This prop holds a vacuum circuit breaker closed and must fly aside when a small hook lets go of it. It swings on an 18 mm shaft, between spacers 8.4 mm apart; from that axis, a 22 mm roller on the breaker's main arm lies 13.2 mm in front and 203.3 mm below at the end of closing, then pushes up with 3,360 N (716 N m / 0.213 m), and rises 48.6 mm once the prop has swung forward. The hook's ledge, 4 mm thick, begins 133 mm behind and 30 mm above the axis, with a fixed stop 41 mm above the axis at 125 to 130 mm behind; a spring of 2.2 mm wire, 80 mm below the axis, pulls the prop back over the roller with 120 N. The yearly need is 600.

The roller pushes 13.2 mm in front of the pivot, so the load itself throws the prop aside: 3,360 N × 13.2 mm = 44 N m. A tail 135 mm long laps the hook by 2 mm and cuts what the hook must hold to at most 44 N m / 0.134 m = 330 N.

The level foot reaches 3 mm past the roller's crown. It sits 0.8 mm above the roller at the end of closing, so the prop can swing in freely. The tail has the same 0.8 mm under its stop, which lets the hook slip beneath it.

Above the foot, the leg's rear face is straight for 59 mm, so the rising roller runs along it.

On 8 mm of width the roller presses with 0.418 × √(3,360 × 206,000 / (8 × 11)) = 1,170 MPa. Soft steel would dent, so the prop is 42CrMo4 plate, cut, reamed to 18.2 mm and hardened.

The part in FreeCAD (millimetres):

```python
"""Trip prop. First stage of the trip latch, drawn latched. The roller presses its level foot with 3360 N, 13 before the pivot:
the tail then lies on the trip hook with 270 N, and once that lets go, 44 N m throw the prop aside."""

import FreeCAD as App
import Part
from FreeCAD import Vector
from math import atan, cos, degrees, radians, sin, tan

POLE_Y = 395
GAP, WIPE = 12, 4
MAIN_SHAFT = (325, 116)
LATCH_SHAFT = (125, 300)
LATCH_SHAFT_D = 18
PROP_T = 8
PROP_BORE = LATCH_SHAFT_D + 0.2
PROP_EYE = 4
TRIP_ROLLER = (214, -5)
TRIP_ROLLER_D = 22
PROP_LAP, PROP_TAIL, OVERTRAVEL = 3, (135, 30), 0.8  # the trip prop's foot past the roller's crown; its tail's edge; play to drop in
HOLD_SPRING_DROP = 80
ROD_GUIDE_H = 18
PUSH_Z = 50


def polar(radius, angle, centre=(0, 0)):
    return (centre[0] + radius * cos(radians(angle)), centre[1] + radius * sin(radians(angle)))


FORK_L = POLE_Y - MAIN_SHAFT[0]
MAIN_SWING = 2 * degrees(atan((GAP + WIPE) / 2 / FORK_L))
TRIP_SHUT = polar(TRIP_ROLLER[1], 270 + MAIN_SWING / 2, polar(TRIP_ROLLER[0], 180 + MAIN_SWING / 2, MAIN_SHAFT))
PROP_HEEL = (TRIP_SHUT[0] + PROP_LAP - LATCH_SHAFT[0], TRIP_SHUT[1] + TRIP_ROLLER_D / 2 + OVERTRAVEL - LATCH_SHAFT[1])


def outline(x, *corners):
    """A face square to the x axis through corners (y, z), or (y, z, radius) where they are rounded."""
    points = [Vector(x, corner[0], corner[1]) for corner in corners]
    bends = []
    for i, corner in enumerate(corners):
        point = points[i]
        if len(corner) == 2:
            bends.append((point,))
            continue
        radius = corner[2]
        back = (points[i - 1] - point).normalize()
        ahead = (points[(i + 1) % len(points)] - point).normalize()
        half = back.getAngle(ahead) / 2
        start = point + back * (radius / tan(half))
        middle = point + (back + ahead).normalize() * (radius / sin(half) - radius)
        end = point + ahead * (radius / tan(half))
        bends.append((start, middle, end))
    edges = []
    for i, bend in enumerate(bends):
        edges.append(Part.LineSegment(bends[i - 1][-1], bend[0]).toShape())
        if len(bend) == 3:
            edges.append(Part.Arc(*bend).toShape())
    return Part.Face(Part.Wire(edges))


def pin(diameter, y, z):
    """A cylinder along x, as long as the prop is thick."""
    return Part.makeCylinder(diameter / 2, PROP_T, Vector(-PROP_T / 2, y, z), Vector(1, 0, 0))


(heel, foot), (tip, under), top = PROP_HEEL, PROP_TAIL, PUSH_Z - ROD_GUIDE_H / 2 - OVERTRAVEL
knee, ear = foot + 62, 12
prop = outline(-PROP_T / 2,
               (heel - 16, foot, 3), (heel, foot, 0.5), (heel, knee, 10), (ear, -HOLD_SPRING_DROP - 10, 4), (ear, -12, 10), (tip - 15, under, 10),
               (tip, under), (tip - 4, top), (tip - 23, top, 10), (-16, 15, 16), (heel - 18, knee, 10)).extrude(Vector(PROP_T, 0, 0))
prop = prop.cut(pin(PROP_BORE, 0, 0))
prop = prop.cut(pin(PROP_EYE, ear - 5, -HOLD_SPRING_DROP))

result = prop
Part.show(result)
```
